Baskets along a folding arm hold a server's cables. Heights run from the middle of the arm's upright steel web, depths outward from its face.

- Web: 1.21 mm thick. Flanges along its top and bottom edges, 22.3 to 23.5 mm from the middle, stand 3.3 mm out from the face. Two keyhole slots, mirrored above and below the middle, have a narrow part 7.4 mm long at 11.8 to 14.2 mm height; beside it a wide part, 9.7 mm long, spans 7.6 to 14.2 mm. A third slot, 18.4 by 6.6 mm, is centred between the two narrow parts.
- Lid: turns on a 3 mm pin at depth 4.7, height 33 mm, with a gap 10.8 mm wide for the basket's hinge. At the front, its hook reaches 1.6 mm inward under a ledge at height 27 mm and should let go when lifted.
- Clear section: at least 1,000 mm².
- Load: 3.3 N of cable.
- Fitted and removed by hand, without tools.
- UL 94 V-0, 60 °C air; 600,000 a year.

The basket hangs on two hooks, 7 mm wide and 1.5 mm thick behind the web. They enter the wide slots and slide 9.5 mm into the narrow ones. To stop it sliding back, a pad of 18 by 6.2 mm on a 1.4 mm spring arm clicks into the middle slot, and a finger frees it from behind. The gap behind the arm is 0.8 mm, as much as the pad stands out, so the web can press it flush.

Inside it is about 26 by 48 mm, roughly 1,200 mm² with the corners taken off. The floor and front wall are 2 mm thick, the back wall mostly 3.5 mm. Four ribs, 3.4 mm high under the floor, run on up the front and get lower there. The front wall must bend for the lid's hook; its ledge slopes 15 degrees, so a lift opens it.

I mould it in V-0 PC-ABS along the cables' way, which leaves the hooks and hinge bore open to the pull. Slides form the grooves.

The model, in FreeCAD:

```python
"""Basket."""

import FreeCAD as App
import Part
from FreeCAD import Vector
from math import copysign, cos, radians, tan

T = 1.21
PLAY = 0.2
BORE = 3.2
BASKET_W, BASKET_D, BASKET_FLOOR, BASKET_LEAN, WALL, DRAFT = 22, 36, -20, 3, 2, 0.6
RIBS, RIB_W, RIB, BASKET_R, KNEE_Z = 4, 2.4, 3.4, 9, 19  # the front wall's ribs taper toward the notch
BACK_WALL, JOG_Z = 3.5, -8  # the back wall steps away from the web, round the catch
HINGE_Y = 4.7
HINGE_Z = 33
HINGE_R = 3.2
NECK_W = 10.4
HOOK_W = 7
HOOK_Z = 14
HOOK_L = 6
HOOK_T = 1.5
HOOK_ROOT = 2
HOOK_PLAY, HOOK_LEAD = 0.05, (1.5, 0.5)  # behind the web; length and depth of the lead-in at both ends
PAD, CATCH_T = (18, 6.2, 0.4, 0.8), 1.4  # length, height, rise at top and bottom; the spring arm that carries it
NOTCH_Z, NOTCH_DEEP, NOTCH_SLOPE = 27, 1.6, 15  # the lid's hook holds on a slope, so that a lift on the lip opens it
LID_T = 3


def bends(corners):
    """Point, radius and directions in and out of each (y, z, radius) corner."""
    points = [Vector(0, y, z) for y, z, _ in corners]
    following = points[1:] + points[:1]
    return [(point, corner[2], (point - points[i - 1]).normalize(), (following[i] - point).normalize())
            for i, (point, corner) in enumerate(zip(points, corners))]


def rounded(corners, x=0, closed=True):
    """A line through (y, z, radius) corners, from a sharp first one."""
    first = last = Vector(x, *corners[0][:2])
    edges = []
    for point, radius, into, out in bends(corners)[1:]:
        point = point + Vector(x, 0, 0)
        if radius:
            half = into.getAngle(out) / 2
            start = point - into * (radius * tan(half))
            middle = point + (out - into).normalize() * (radius / cos(half) - radius)
            end = point + out * (radius * tan(half))
            edges += [Part.makeLine(last, start), Part.Arc(start, middle, end).toShape()]
            last = end
        else:
            edges.append(Part.makeLine(last, point))
            last = point
    if closed:
        edges.append(Part.makeLine(last, first))
    return Part.Wire(edges)


def inset(corners, depth):
    """The corners of the same profile, drawn in by depth all round."""
    area = sum(corners[i - 1][0] * c[1] - c[0] * corners[i - 1][1] for i, c in enumerate(corners))
    moved = []
    for point, radius, into, out in bends(corners):
        turn = copysign(1, area) * into.cross(out).x
        corner = point + (out - into) * (depth / turn)
        moved.append((corner.y, corner.z, radius - copysign(depth, turn) if radius else 0))
    return moved


def oblong(x, y, length, width, radius):
    return [(x + i * length / 2, y + j * width / 2, radius) for i, j in ((-1, -1), (1, -1), (1, 1), (-1, 1))]


def drafted(corners, width):
    """A (y, z) profile drawn out along x, with draft both ways from the parting at x = 0."""
    end = inset(corners, width / 2 * tan(radians(DRAFT)))
    half = Part.makeLoft([rounded(corners), rounded(end, width / 2)], True, True)
    return half.fuse(half.mirror(Vector(0, 0, 0), Vector(1, 0, 0)))


def basket_skin():
    """Line of the grooves' bottoms, from under the back wall to the notch."""
    floor, notch = BASKET_FLOOR + RIB, BASKET_D - NOTCH_DEEP - PLAY
    return [(-1, floor), (BASKET_D - BASKET_LEAN - RIB, floor), (notch, KNEE_Z), (notch, NOTCH_Z - 2)]


_, (foot, floor), (notch, _), _ = basket_skin()
top, shoulder, ledge = HINGE_Z + HINGE_R - LID_T - PLAY, HINGE_Z - HINGE_R - 0.4, NOTCH_Z - (NOTCH_DEEP + PLAY) * tan(radians(NOTCH_SLOPE))
back, face, behind = HINGE_Y - WALL / 2, HINGE_Y + WALL / 2, -T - HOOK_PLAY
middle, root = face - BACK_WALL, HOOK_Z - HOOK_ROOT
outside = [(back, shoulder, 0), (back, HOOK_Z + 1, 1), (0, HOOK_Z + 1, 0.5), (0, root, 0), (middle, root, 0.6), (middle, JOG_Z + middle, 1), (0, JOG_Z, 1), (0, BASKET_FLOOR, 4),
           (BASKET_D - BASKET_LEAN, BASKET_FLOOR, BASKET_R), (BASKET_D, KNEE_Z - 2, BASKET_R), (BASKET_D, KNEE_Z + 1, 0), (notch, NOTCH_Z - 3, 1),
           (notch, ledge, 0.2), (BASKET_D, NOTCH_Z, 0), (BASKET_D, NOTCH_Z + 1.4, 0), (notch - 0.1, top, 0)]
inside = [(notch - WALL, top, 0.6), (notch - WALL, KNEE_Z, BASKET_R), (foot - WALL + 0.3, floor + WALL, BASKET_R - RIB - WALL), (BACK_WALL, floor + WALL, 2),
          (BACK_WALL, JOG_Z - 1.3, 1), (face, JOG_Z + middle - 1.3, 3), (face, shoulder, 0)]
hook = [(1, HOOK_Z, 0), (behind - HOOK_T, HOOK_Z, 0.8), (behind - HOOK_T, HOOK_Z - HOOK_L, 0.5), (behind, HOOK_Z - HOOK_L, 0.5), (behind, root, 0.2), (1, root, 0)]
(length, height, upper, lower), (lead, deep), pitch = PAD, HOOK_LEAD, (BASKET_W - RIB_W) / (RIBS - 1)
catch = [(0, root + 1, 0), (0, height / 2, 0), (-upper, height / 2, 0), (-lower, -height / 2, 0.3), (CATCH_T, -height / 2, 0.3), (CATCH_T, root + 0.1, 0.5), (middle, root + 0.1, 0), (middle, root + 1, 0)]

# hooks behind the web
basket = drafted(hook, HOOK_W).fuse(drafted([(y, -z, radius) for y, z, radius in hook], HOOK_W))
corner = Vector(HOOK_W / 2 - lead, behind, -root)
lead_in = Part.Face(Part.makePolygon([
    corner,
    Vector(HOOK_W / 2, behind - deep, -root),
    Vector(HOOK_W / 2, behind, -root),
    corner,
])).extrude(Vector(0, 0, 2 * root))
basket = basket.cut(lead_in).cut(lead_in.mirror(Vector(0, 0, 0), Vector(1, 0, 0)))

basket = basket.fuse(drafted(outside + inside, BASKET_W))
basket = basket.fuse(drafted(catch, length))  # the web presses it flush until it springs into the middle slot; a finger frees it from behind
basket = basket.fuse(drafted(oblong(HINGE_Y, shoulder, WALL - 0.2, 3, 0), NECK_W))

radius = HINGE_R - PLAY
hinge = Part.makeCone(radius, radius - NECK_W / 2 * tan(radians(DRAFT)), NECK_W / 2, Vector(0, HINGE_Y, HINGE_Z), Vector(1, 0, 0))
basket = basket.fuse(hinge.fuse(hinge.mirror(Vector(0, 0, 0), Vector(1, 0, 0))))
basket = basket.cut(Part.makeCylinder(BORE / 2, BASKET_W, Vector(-BASKET_W / 2, HINGE_Y, HINGE_Z), Vector(1, 0, 0)))

# grooves between the ribs
start, low, knee, end = basket_skin()
run = rounded([(*start, 0), (*low, BASKET_R - RIB), (*knee, BASKET_R - RIB), (*end, 0)], closed=False)
wide = (pitch - RIB_W + 0.2) / 2
narrow = wide - (RIB + 1) / tan(radians(86))
section = Part.makePolygon([
    Vector(-wide, -1, floor - RIB - 1),
    Vector(wide, -1, floor - RIB - 1),
    Vector(narrow, -1, floor),
    Vector(-narrow, -1, floor),
    Vector(-wide, -1, floor - RIB - 1),
])
groove = run.makePipeShell([section], True, False, 1)
for i in range(RIBS - 1):
    basket = basket.cut(groove.translated(Vector((i - (RIBS - 2) / 2) * pitch, 0, 0)))

result = basket.removeSplitter()
Part.show(result)
```
